Design one link of a toy chainsaw's chain, which a child puts together without tools and runs round with a finger at up to 5 N. The chain has a pitch of 6.4 mm and turns on gears of module 1 with 16 or 24 teeth, 3.7 mm wide; every second tooth gap takes one cross bar of the chain. Beams beside the saw leave 8.2 mm of width. All links are alike, and the kits need 5.15 million a year.

With over five million links a year, a loose hinge pin is out of the question, so each link carries its own 1.5 mm bar and two cheeks that snap over the next bar. I mould it in acetal, which springs and slides without grease. Eight at a shot make about 644,000 shots a year.

Beside its own bar the cheeks stand 4 mm apart, which gives the 3.7 mm gear 0.15 mm on each side. They then step outward, so that the next link's cheeks fit between them with 0.2 mm to spare. The whole link is 7.8 mm wide.

Each bar end reaches 0.55 mm into a 1.7 mm eye. Ramps inside the cheeks and bevels on the bar's ends lead it there from either face, so a child needs no tool. Side pins in the mould form the eyes.

The model, in build123d:

```python
"""Chain link. Its bar lies along x at the origin; one pitch along y two cheeks spring over the ends of the next bar."""

from build123d import *

PLAY = 0.2
LEAD_IN = 0.3
CHAIN_PITCH, CHAIN_W, CHAIN_H = 6.4, 7.8, 4
CHAIN_BAR = 1.5
CHAIN_EYE, CHAIN_RAMP = CHAIN_BAR + PLAY, 0.45
CUT, KEEP = Mode.SUBTRACT, Mode.INTERSECT


def outline(*corners, mode=Mode.ADD):
    """A polygon in the open sketch, its corners given either way round."""
    area = sum(a[0] * b[1] - b[0] * a[1] for a, b in zip(corners, corners[1:] + corners[:1]))
    return Polygon(*(corners if area > 0 else corners[::-1]), align=None, mode=mode)


gap, inner, outer, edge, r = 2, 2.85, 3.05, CHAIN_W / 2, CHAIN_H / 2
with BuildPart() as piece:
    with BuildSketch():
        outline((gap, -r), (inner, -r), (inner, r + 0.2), (edge, r + 0.2), (edge, CHAIN_PITCH + r), (outer, CHAIN_PITCH + r),
                (outer, CHAIN_PITCH - r - 0.2), (gap, CHAIN_PITCH - r - 0.2))
        mirror(about=Plane.YZ)
    extrude(amount=CHAIN_H, both=True)
    with BuildSketch(Plane.YZ):
        with Locations((CHAIN_PITCH / 2, 0)):
            SlotOverall(CHAIN_PITCH + CHAIN_H - 0.1, CHAIN_H)
        with Locations((CHAIN_PITCH, 0)):
            Circle(CHAIN_EYE / 2, mode=CUT)
    extrude(amount=CHAIN_W, both=True, mode=KEEP)
    with BuildSketch(Plane.XZ.offset(-CHAIN_PITCH)):  # ramps take the bar's bevelled ends and lead them to the eyes
        outline((outer, CHAIN_EYE / 2 + 0.15), (outer + CHAIN_RAMP, r), (outer, r))
        mirror(about=Plane.YZ)
        mirror(about=Plane.XZ)
    extrude(amount=CHAIN_EYE / 2, both=True, mode=CUT)
    with BuildSketch():
        outline((0, 0), (0, CHAIN_BAR / 2), (outer + 0.3, CHAIN_BAR / 2), (outer + 0.55, CHAIN_BAR / 2 - LEAD_IN), (outer + 0.55, 0))
        mirror(about=Plane.YZ)
    revolve(axis=Axis.X)

result = piece.part
```
